When the lid of this mower's sealed housing is lowered, the height dial in the lid has to find the adjuster below, and nobody can see the joint. Design the piece between them.

Count heights in mm from the foot of the adjuster's hexagon. That hexagon is 14 across flats, tapers slightly, and ends at 6; it has an 8.6 hole in its middle. The dial's stem comes down through a 20.3 hole in the lid, whose underside is at 11.5. The stem ends at 8.5 in a hexagon 17 across flats and 2.9 long, with a 2.4 pilot hole in its centre.

The piece stays on the dial when the lid is off, and must keep the dial from being pulled out. It turns by hand, 140° in all, with about 1 N m. Over that turn the cutting height goes from 20 to 55 mm, and the dial's pointer must show it on the lid's marks. The room is dry. One per mower, 30,000 a year.

I use a 24 mm disc with a hexagon socket in each face, moulded in acetal. Being wider than the lid's 20.3 mm hole, it also holds the dial in.

The upper socket is 2.8 mm deep and only 0.25 mm larger than the dial's hexagon, because this joint is made by hand and should feel tight. The lower one is 6 mm deep and 0.4 mm larger, with a degree of draft, so that it slips over the adjuster's hexagon as the lid comes down.

The piece does not set the pointer by itself: the hexagons also fit 60° off, and the dial then shows a height that is 60 × 35 / 140 = 15 mm wrong. So before the lid is lowered, the adjuster must be turned clockwise to its stop, and the pointer to the last mark that way. If the lid stays up, turn the dial a few degrees to and fro until it drops. With the lid down, the pointer must stop at the end marks both ways; if it does not, lift the lid and set it again.

A 2 mm web separates the sockets. A small screw passes through its 3.2 mm hole into the dial's stem, and the head has room in the hole of the hexagon below. The whole piece is 10.8 mm high. Standing from 0.5 to 11.3 mm, it rubs neither on the adjuster nor on the lid. Each half of the mould forms one socket, so no slide is needed.

The part in build123d (millimetres):

```python
"""Dial coupling. z = 0 is its underside, 0.5 above the foot of the adjuster's hexagon; the dial's socket is on top."""

import math
from build123d import *

CUT = Mode.SUBTRACT
DRAFT = 1.0
FINE = 0.6  # draft of ribs, bosses and bores
SMALL_CLEAR = 3.2
CAP_HEX = 14
DIAL_HEX = 17
COUPLING_D = 24
COUPLING_HIGH = (8, 10.8)


def polar(radius, angle, centre=(0, 0)):
    return (centre[0] + radius * math.cos(math.radians(angle)), centre[1] + radius * math.sin(math.radians(angle)))


def tan(angle):
    return math.tan(math.radians(angle))


def loop(corners, z=0):
    """A closed wire through corners (x, y, radius)."""
    spots, edges, ends = [Vector(c[0], c[1], z) for c in corners], [], []
    for k, (spot, corner) in enumerate(zip(spots, corners)):
        back, ahead = (spots[k - 1] - spot).normalized(), (spots[(k + 1) % len(spots)] - spot).normalized()
        radius, half = corner[2] if len(corner) > 2 else 0, math.radians(back.get_angle(ahead)) / 2
        reach = radius / math.tan(half)
        ends.append((spot + back * reach, radius and spot + (back + ahead).normalized() * (radius / math.sin(half) - radius), spot + ahead * reach))
    for k, (start, middle, end) in enumerate(ends):
        edges += [Edge.make_three_point_arc(start, middle, end)] if middle else []
        edges.append(Edge.make_line(end, ends[(k + 1) % len(ends)][0]))
    return Wire(edges)


def drawn(face, z0, z1, draft, on):
    """A face that lies flat, drawn from z0 to z1 and narrowing by its draft."""
    solid = Solid.extrude_taper(face, (0, 0, abs(z1 - z0)), draft) if draft else Solid.extrude(face, (0, 0, abs(z1 - z0)))
    return on.location * Location((0, 0, z0), (180 * (z1 < z0), 0, 0)) * solid


def prism(corners, z0, z1, draft=0.0, on=Plane.XY):
    """An outline at z0 drawn to z1."""
    corners = [(x, -y if z1 < z0 else y, *rest) for x, y, *rest in corners]
    area = sum(a[0] * b[1] - a[1] * b[0] for a, b in zip(corners, corners[1:] + corners[:1]))
    return drawn(Face(loop(corners if area > 0 else corners[::-1])), z0, z1, draft, on)


def post(x, y, z0, z1, d, draft=FINE, on=Plane.XY):
    """A boss or a core pin, d across at z0, narrowing to z1."""
    base, high = Plane((x, y, z0), x_dir=(1, 0, 0), z_dir=(0, 0, z1 - z0)), abs(z1 - z0)
    return on.location * (Solid.make_cone(d / 2, d / 2 - high * tan(draft), high, base) if draft else Solid.make_cylinder(d / 2, high, base))


def pin(x, y, z0, z1, d, on=Plane.XY):
    return post(x, y, z0, z1, d, 0, on)


def hexagon(flats, turn=0):
    return [polar(flats / math.sqrt(3), turn + 60 * k) for k in range(6)]


shoulder, top = COUPLING_HIGH
with BuildPart() as coupling:
    add([post(0, 0, shoulder, z, COUPLING_D, DRAFT) for z in (0, top)])
    add([prism(hexagon(CAP_HEX + 0.4), 0, 6, DRAFT), prism(hexagon(DIAL_HEX + 0.25), top, shoulder, FINE), pin(0, 0, 0, top, SMALL_CLEAR)], mode=CUT)

result = coupling.part
```
